When a dispensing head is taken off its arm, it hangs upright in a rest in the cell. Design the piece on the head's back by which it hangs.

- It bolts to a flat vertical deck with four M6 threads, 13 mm deep, on a Ø100 circle at 45° to the vertical.
- The rest is a vertical plate 7 mm thick with a slot open at the top, 113 mm wide, with a flat floor. The head is lowered into it.
- The plate's near face stands at least 8 mm off the deck.
- The head weighs 29 kg, and its centre of mass lies about 190 mm from the plate, on the deck's side.
- It must not turn in the slot, and no screw head may stand out.
- Indoor use. 30 are needed each year.

A grooved disc does the job: the groove's root carries the weight, and its two rims stop the head tipping out of the plate. It is turned from 6061-T6 bar, and only the holes and two flats need the mill.

The groove is 8 mm wide for the 7 mm plate and starts 8 mm off the deck. Its root is Ø116, with two flats 112 mm apart that fit the 113 mm slot and keep the head upright. The Ø128 rims overlap the slot's sides by 7.5 mm.

The head tips with 29 × 9.81 × 0.19 = 54 N m. The rims bear on the plate from the slot's floor to 30 mm above the disc's middle, so over 88 mm that is about 610 N on a rim at least 7 mm thick. That is a light load.

The M6 heads are sunk 9 mm into the front face. A 4 mm bevel runs round the front edge, and the middle is opened out to save weight.

The model, in CadQuery:

```python
"""Parking coupler. z runs out from the deck, at z = 0; x is upright when the head hangs, so the flats face the slot's sides."""

import cadquery as cq

CLEARANCE = {6: 6.6}
COUNTERBORE = {6: 11}
LEAD_IN = 0.5
COUPLER = [(20, 0), (64, 0), (64, 8), (58, 8), (58, 16), (64, 16), (64, 24), (60, 28), (34, 28), (28, 12), (20, 12)]  # the head hangs in its rest by the groove
SQUARE_CORNERS = [(20, 0), (64, 0), (64, 8), (64, 16), (20, 12)]
COUPLER_FLAT = 56  # two flats in the groove keep it upright there

# A turned section with its square outer corners chamfered.
coupler = (
    cq.Workplane("XZ")
    .polyline(COUPLER)
    .close()
    .revolve(360, (0, 0), (0, 1))
    .edges("%CIRCLE")
    .filter(lambda e: (round(e.radius(), 3), round(e.Center().z, 3)) in SQUARE_CORNERS)
    .chamfer(LEAD_IN)
)

groove_r, groove_z = COUPLER[3]
flat_depth = groove_r + 1 - COUPLER_FLAT
flat_y = COUPLER_FLAT + flat_depth / 2
flats = (
    cq.Workplane("XY", origin=(0, 0, groove_z))
    .pushPoints([(0, -flat_y), (0, flat_y)])
    .rect(2 * groove_r, flat_depth)
    .extrude(COUPLER[4][1] - groove_z)
)
coupler = coupler.cut(flats)

coupler = (
    coupler.faces(">Z")
    .workplane(origin=(0, 0, 28))
    .polarArray(50, 45, 360, 4)
    .cboreHole(CLEARANCE[6], COUNTERBORE[6], 9)
)

result = coupler
```
